Each leg of an aircraft's landing gear ends on a tubular skid. This part joins the two for good.

- Leg: aluminium tube, 76 mm outside, 4 mm wall. It ends 60 mm short of the skid's axis.
- Skid: aluminium tube, 85 mm outside, 3.5 mm wall, running square across the leg's axis.
- A rib on the leg ends 152 mm from the skid's axis; stay clear of it.
- A 4 mm hole in the leg, 170 mm from the skid's axis, vents it while it is welded; leave it open.
- Landing load at the skid's axis: 3.3 kN across the leg, together with half as much along the skid from sliding.
- The leg's length must be adjustable by a few millimetres while the gear is set up in its jig.
- Grass, gravel and water.

Four per aircraft, 80 a year, from a shop with one aluminium welder.

A 76 mm tube that meets an 85 mm one needs a saddle, and the jig needs some sliding. A sleeve gives both. It is 6061-T6 tube of 85 mm outside and 5 mm wall, bored out to 76.2 mm so that it slides on the leg, which leaves a wall of 4.4 mm.

It is sawn to 122 mm and notched with a hole saw at 85.2 mm, so it sits on the skid with a gap small enough to weld. The leg's own end stays a plain square cut. The sleeve overlaps the leg by 80 mm and ends 140 mm from the skid's axis, 12 mm short of the rib.

At that end weld the leg carries 3.7 kN x 140 mm = 520 N m over 15,500 mm³, or 33 MPa. Metal beside a weld that isn't aged again yields at about 115. As wide as the skid, the sleeve also spreads the load over the skid's thin wall.

CAD program (CadQuery, mm):

```python
"""Foot socket. The origin is the leg's hinge and z points up the leg; the skid's axis runs along x at z = -700."""

import cadquery as cq

SKID_D = 85
LEG_L = 700
SOCKET_FROM, SOCKET_TO, SOCKET_WALL, SOCKET_NOTCH = 560, 682, 4.4, SKID_D + 0.2


def tube(d, wall, start, end):
    return (
        cq.Workplane("XY", origin=(0, 0, start))
        .circle(d / 2)
        .circle(d / 2 - wall)
        .extrude(end - start)
    )


def make_foot_socket():
    notch = (
        cq.Workplane("YZ", origin=(0, 0, -LEG_L))
        .circle(SOCKET_NOTCH / 2)
        .extrude(SKID_D, both=True)
    )
    return tube(SKID_D, SOCKET_WALL, -SOCKET_TO, -SOCKET_FROM).cut(notch)


result = make_foot_socket()
```
